Rotor shaft of a servo motor with a holding brake. Positions in mm from the mounting face, forward positive.

- Output end: 38 k6, 0 to 80, smooth, M12 centre thread.
- Lip seal for 45, between 0 and −10.
- Front bearing, bore 45: −13 to −32, held both ways.
- Rotor core with end rings, bore 50: −48 to −221, shrunk on and secured.
- Brake hub, bore 40: −234 to −266, key 12 x 8 x 25, secured.
- Rear bearing, bore 30: −286 to −302, against a shoulder.
- Encoder: 1:10 taper, 14 at −309, 16 long, M5 central screw.
- Loads: 150 N m peak; 2,000 N radial at +40; 90 N m from the brake.
- 2,000 rpm; seats must run true to each other.
- 3,000 a year.

Strength isn't the problem. At the root of the 38 mm end, 80 N m of bending and 150 N m of torque combine to 28 MPa, so plain C45 will do. The order of assembly shapes the shaft instead.

I put one 56 mm collar between front bearing and core, and let the diameters fall from there toward both ends. Core, bearings and brake hub slide over smaller steps to their own seats and stop at shoulders. Circlip grooves hold front bearing, core and brake hub from the other side.

The core's seat is 50.06 mm, for the shrink fit. The keyway is 5 mm deep, which leaves 4.1 mm at its flanks; the brake's 90 N m at a radius of 20 mm presses their straight 13 mm with 4,500 / 53 = 85 MPa.

It is turned from bar and hardened under the seal's lip. The seats are then ground between the 60° centres at both ends, which makes them true to one axis.

CAD program (build123d, mm):

```python
"""Shaft."""

import math
from build123d import *

LEAD_IN = 0.8
PITCH = {3: 0.5, 4: 0.7, 5: 0.8, 6: 1, 8: 1.25, 12: 1.75}
FLANGE_T = 25
FRONT_BEARING, FRONT_BEARING_Z = (45, 85, 19, 12), -32
REAR_BEARING, REAR_BEARING_Z = (30, 62, 16, 9.5), -302
HOUSING_L = 259
SHIELD_Z = -FLANGE_T - HOUSING_L
CORE_L = 160
STACK_FRONT = -54
LAMINATION = 0.5  # one sheet of the rotor core; one more lies at each end of its 160 mm
STACK_L = CORE_L + 2 * LAMINATION
STACK_REAR = STACK_FRONT - STACK_L
CORE_BORE = 50
BALANCE_T = 6
SHAFT_END_D, SHAFT_END_L = 38.01, 80  # DIN 748, 38 k6 x 80
END_THREAD, END_DRILL = 28, 34  # DIN 332 M12
SEAL_TRACK_D, COLLAR_D, NECK_D, SHOULDER_D, STUB_D = 44.96, 56, 46, 37, 20
BEARING_FIT, CORE_FIT, BRAKE_FIT = 0.01, 0.06, -0.02  # k5; shrunk on; g6, keyed
FRONT_CLIP, BRAKE_CLIP, CORE_CLIP = (42.5, 6.7, 4.7), (37.5, 6, 4.4), (47, 6.9, 5.1)  # DIN 471 45, 40 and 50: groove, lug, width
CLIP_GROOVE_W = 1.85
CORE_GROOVE_W = 2.15
TAPER_D, TAPER_Z, TAPER_L, TAPER = 14, -309, 16, 0.1  # 1:10, for the encoder
TAIL_Z, TAIL_THREAD, TAIL_DRILL = TAPER_Z - TAPER_L, 12, 15
KEY_W, KEY_H, KEY_L, KEY_DEPTH = 12, 8, 25, 5  # DIN 6885 A
BRAKE_L = 50
BRAKE_BORE = 40
BRAKE_HUB_L = 32
BRAKE_FRONT = SHIELD_Z + BRAKE_L
KEY_Z, BRAKE_CLIP_Z = BRAKE_FRONT - BRAKE_HUB_L / 2, BRAKE_FRONT - BRAKE_HUB_L


def slope(angle):
    return math.tan(math.radians(angle))


def outline(points, plane=Plane.XY):
    """A sketch through corners (x, y) or (x, y, radius)."""
    with BuildSketch(plane) as sketch:
        Polygon(*[p[:2] for p in points], align=None)
        for x, y, *radius in points:
            if radius:
                fillet(sketch.vertices().sort_by_distance((x, y, 0))[0], radius[0])
    return sketch.sketch


def section(points):
    """A half section through corners (r, z), to be revolved about z."""
    return outline(points, Plane.XZ)


def to_axis(points):
    """A half section that is closed along the axis."""
    return section([(0, points[0][1]), *points, (0, points[-1][1])])


def blind_thread(d, thread, drill):
    """The room of a blind tapped hole, from z = 0 down."""
    core = round(d - PITCH[d] + 0.01, 1) / 2
    with BuildPart() as room:
        revolve(to_axis([(d / 2, 0), (d / 2, -thread), (core, -thread), (core, -drill), (0.01, -drill - core * slope(20))]), Axis.Z)
    return room.part


FRONT_SEAT_Z = FRONT_BEARING_Z + FRONT_BEARING[2]
COLLAR_REAR, CORE_CLIP_Z = STACK_FRONT + BALANCE_T, STACK_REAR - BALANCE_T
CORE_SEAT_END = CORE_CLIP_Z - 9
SHAFT_FRONT_STEPS = [(SHAFT_END_D, SHAFT_END_L, 0, 1), (SEAL_TRACK_D, 0, FRONT_SEAT_Z + 1, 2),
                     (FRONT_BEARING[0] + BEARING_FIT, FRONT_SEAT_Z + 1, FRONT_BEARING_Z, 0), (COLLAR_D, FRONT_BEARING_Z, COLLAR_REAR, 0.8)]
SHAFT_REAR_STEPS = [(STUB_D, TAPER_Z, REAR_BEARING_Z - 2, 0.8), (REAR_BEARING[0] + BEARING_FIT, REAR_BEARING_Z - 2, REAR_BEARING_Z + REAR_BEARING[2], 1.5),
                    (SHOULDER_D, REAR_BEARING_Z + REAR_BEARING[2], BRAKE_CLIP_Z - 7, 0.8), (BRAKE_BORE + BRAKE_FIT, BRAKE_CLIP_Z - 7, BRAKE_FRONT, 1.2),
                    (NECK_D, BRAKE_FRONT, CORE_SEAT_END, 0.8), (CORE_BORE + CORE_FIT, CORE_SEAT_END, COLLAR_REAR, 2)]
TAPER_LINE = [((TAPER_D - TAPER * TAPER_L) / 2, TAIL_Z), (TAPER_D / 2, TAPER_Z)]
CENTRES = [(15, SHAFT_END_L, -1), (7, TAIL_Z, 1)]
CLIP_GROOVES = [(FRONT_CLIP[0], FRONT_SEAT_Z, CLIP_GROOVE_W), (BRAKE_CLIP[0], BRAKE_CLIP_Z - CLIP_GROOVE_W, CLIP_GROOVE_W),
                (CORE_CLIP[0], CORE_CLIP_Z - CORE_GROOVE_W, CORE_GROOVE_W)]


def stepped(steps):
    line = []
    for d, start, end, lead in steps:
        line += [(d / 2 - LEAD_IN, start), (d / 2, start + math.copysign(lead, end - start))] if lead else [(d / 2, start)]
        line.append((d / 2, end))
    return line


def keyway_outline():
    with BuildSketch(Plane((0, BRAKE_BORE / 2 - KEY_DEPTH, KEY_Z), x_dir=(0, 0, 1), z_dir=(0, 1, 0))) as keyway:
        SlotOverall(KEY_L, KEY_W)
    return keyway.sketch


with BuildPart() as shaft:
    revolve(to_axis(stepped(SHAFT_FRONT_STEPS) + (TAPER_LINE + stepped(SHAFT_REAR_STEPS))[::-1]), Axis.Z)
    for d, z, width in CLIP_GROOVES:
        revolve(section([(d / 2, z), (d, z), (d, z + width), (d / 2, z + width)]), Axis.Z, mode=Mode.SUBTRACT)
    extrude(keyway_outline(), KEY_H, mode=Mode.SUBTRACT)
    add(Pos(0, 0, SHAFT_END_L) * blind_thread(12, END_THREAD, END_DRILL), mode=Mode.SUBTRACT)
    add(Pos(0, 0, TAIL_Z) * Rot(180, 0, 0) * blind_thread(5, TAIL_THREAD, TAIL_DRILL), mode=Mode.SUBTRACT)
    for d, z, way in CENTRES:  # 60 degree centres
        revolve(section([(0, z), (d / 2, z), (0, z + way * d / 2 * slope(60))]), Axis.Z, mode=Mode.SUBTRACT)

result = shaft.part
```
